A quadcopter's gyro sits on a small circuit board, and rotors at up to 55,000 rpm (about 920 Hz) shake the frame it hangs on. Four of these parts hold that board, about 1.8 g with all that it carries, and keep the shaking from it.

Stack at each corner, measured from the board's underside:

- the board is 0.8 mm thick, with a 3.0 mm hole;
- a rigid board lies 3.0 mm below;
- a screw with a plain 2.0 mm shank passes through, and its 3.5 mm head stops 0.9 mm above the board;
- the board may touch neither screw nor lower board;
- the part is pushed into the hole by hand, from below.

80,000 are needed a year.

The board has to be held from above and below yet touch nothing hard. That makes a grommet, pressed in silicone, which is soft enough to be pushed through the hole.

The neck fills the hole, 3.0 mm across and 0.8 mm long, and the 2.0 mm bore fits the shank. That leaves 0.5 mm of silicone between board and screw all round. Both ends are 4 mm across, so they overlap the hole's edge by 0.5 mm.

The screw's head fixes the space, so the free lengths set the preload. The long end is 3.3 mm for a 3.0 mm gap and the upper lip 1.0 mm for 0.9 mm. Each is squeezed by about a tenth, enough to take up play without making the silicone stiff. A 0.3 mm chamfer narrows the upper lip to 3.4 mm at its tip; pinched by another 0.4 mm, it starts into the hole.

How much shaking gets through depends on the silicone's hardness. The board bears on a ring of 5.5 mm² at each end, so four parts have a stiffness of about 4 × E × 5.5 × (1/3.3 + 1/1.0) = 28.7 E. In common silicone of 50 Shore A (E about 2.5 MPa) that is 72 N/mm, on which 1.8 g rings at about 1,000 Hz: near full speed the parts would strengthen the shaking. So they must be pressed in 10 Shore A (about 0.4 MPa). That gives 11.5 N/mm and 400 Hz, and lets through about a quarter of the shaking at 920 Hz. It helps only above 1.4 times 400 Hz, or some 34,000 rpm. Slower shaking reaches the board strengthened, most of all near 24,000 rpm, where it rings at its 400 Hz; there the part misses its need, and the gyro's filter must take the shaking out. The sum is rough and holds only for shaking up and down, so a board must be shaken on four samples, sideways too and at all the rotors' speeds, before the hardness is fixed.

The part in CadQuery (millimetres):

```python
"""Damper. Grommet in the flight controller's hole, at its free length; its long end spaces the two boards. z = 0 is that board's underside."""

import cadquery as cq

LEAD_IN = 0.3
FC_T = 0.8
BOARD_GAP = 3
DAMPER_D = 4
DAMPER_NECK = 3
DAMPER_BORE = 2
DAMPER_LIP = 0.9  # as fitted
DAMPER_SQUEEZE = (0.3, 0.1)  # of the long end and of the lip: a tenth of each

bore, neck, outside = DAMPER_BORE / 2, DAMPER_NECK / 2, DAMPER_D / 2
foot, top = -BOARD_GAP - DAMPER_SQUEEZE[0], FC_T + DAMPER_LIP + DAMPER_SQUEEZE[1]

result = (
    cq.Workplane("XZ")
    .polyline([
        (bore, foot),
        (outside, foot),
        (outside, 0),
        (neck, 0),
        (neck, FC_T),
        (outside, FC_T),
        (outside, top - LEAD_IN),
        (outside - LEAD_IN, top),
        (bore, top),
    ])
    .close()
    .revolve(360, (0, 0, 0), (0, 1, 0))
)
```
